The enclosure of an indoor electrical unit is a folded back with two sides, open at the top. This part closes the top.

- The opening is 216 mm wide between the side walls and 115.6 mm from the back's inner face to the door's inner face. Heights below are measured down from the walls' top edge.
- The part joins both side walls and the back, and keeps the walls square. It has no other working load.
- Two clamp screws stand on the back's inner face, 72 mm either side of centre and 9.7 mm down. Their washers are 14 mm across, and a screwdriver reaches them from the front.
- A lever 97 to 100 mm right of centre rises to 3.7 mm below the top edge.
- The door's rim passes over the outside with 2.1 mm to spare, so nothing may stand above the walls.
- Fingers and falling dirt stay out.
- 6,000 a year.

This is a lid that drops between three walls, so it needs a flat top and something to weld to each wall. One piece of 1.2 mm DC01 gives both: turret-punched, folded on the brake, welded in and painted with the enclosure.

The top lies flush with the walls' edges, which leaves the door's rim its 2.1 mm. At 1.2 mm thick it also clears the lever by 3.7 − 1.2 = 2.5 mm.

Three flanges turn down, reaching 14.6 mm below the top. The side flanges run almost the full depth and lie flat on the walls.

The rear flange is only 120 mm long. The clamp screws sit at the flange's own height, and their washers begin 72 − 7 = 65 mm from centre, so a full-width flange would cover them. This one ends 5 mm short. Beyond it the flat sheet runs on to the back and closes the gap. A relief 2 mm wide and 4 mm deep at each end of the rear flange lets it fold without tearing the sheet.

The model, in build123d:

```python
"""Upper end, drawn upside down: its flanges rise along +z, and z = 0 is the middle of the sheet.

x = 0 is the enclosure's centre; y runs from the door's outer face toward the back.
"""

from build123d import *

WIDTH = 225
DEPTH = 118
T, R = 1.2, 1.2  # enclosure sheet and its inner bend radius
LAP = 3.3
WALL, BACK = WIDTH / 2 - LAP - T, DEPTH - T  # inner faces of side and back
END_FLANGE, END_TAB = 14, 120


def bent(points, t, r):
    """Section of a strip whose middle runs through the points, bent to the inner radius r."""
    with BuildSketch() as section:
        with BuildLine():
            FilletPolyline(*points, radius=r + t / 2)
        trace(line_width=t)
    return section.sketch


def flange(a, b, t, r, leg):
    """A flange on the edge a-b of a sheet that lies to its left, about z = 0."""
    a, b = Vector(a), Vector(b)
    plane = Plane(b, x_dir=(b - a).cross(Vector(0, 0, 1)), z_dir=a - b)
    return extrude(plane * bent([(-1, 0), (r + t / 2, 0), (r + t / 2, leg)], t, r), (b - a).length, dir=plane.z_dir)


def patch(x0, x1, y0, y1):
    with BuildSketch() as sketch, Locations(((x0 + x1) / 2, (y0 + y1) / 2)):
        Rectangle(abs(x1 - x0), abs(y1 - y0))
    return sketch.sketch


side, rear = WALL - R - T, BACK - R - T
with BuildPart() as end:
    with BuildSketch():
        add(patch(-side, side, T, BACK))
        add(patch(-END_TAB / 2, END_TAB / 2, rear, BACK), mode=Mode.SUBTRACT)
        with Locations((-END_TAB / 2 - 1, BACK), (END_TAB / 2 + 1, BACK)):  # bend reliefs
            Rectangle(2, 8, mode=Mode.SUBTRACT)
    extrude(amount=T / 2, both=True)
    for a, b in [((side, T), (side, rear)), ((-side, rear), (-side, T)), ((END_TAB / 2, rear), (-END_TAB / 2, rear))]:
        add(flange(a, b, T, R, END_FLANGE))

result = end.part
```
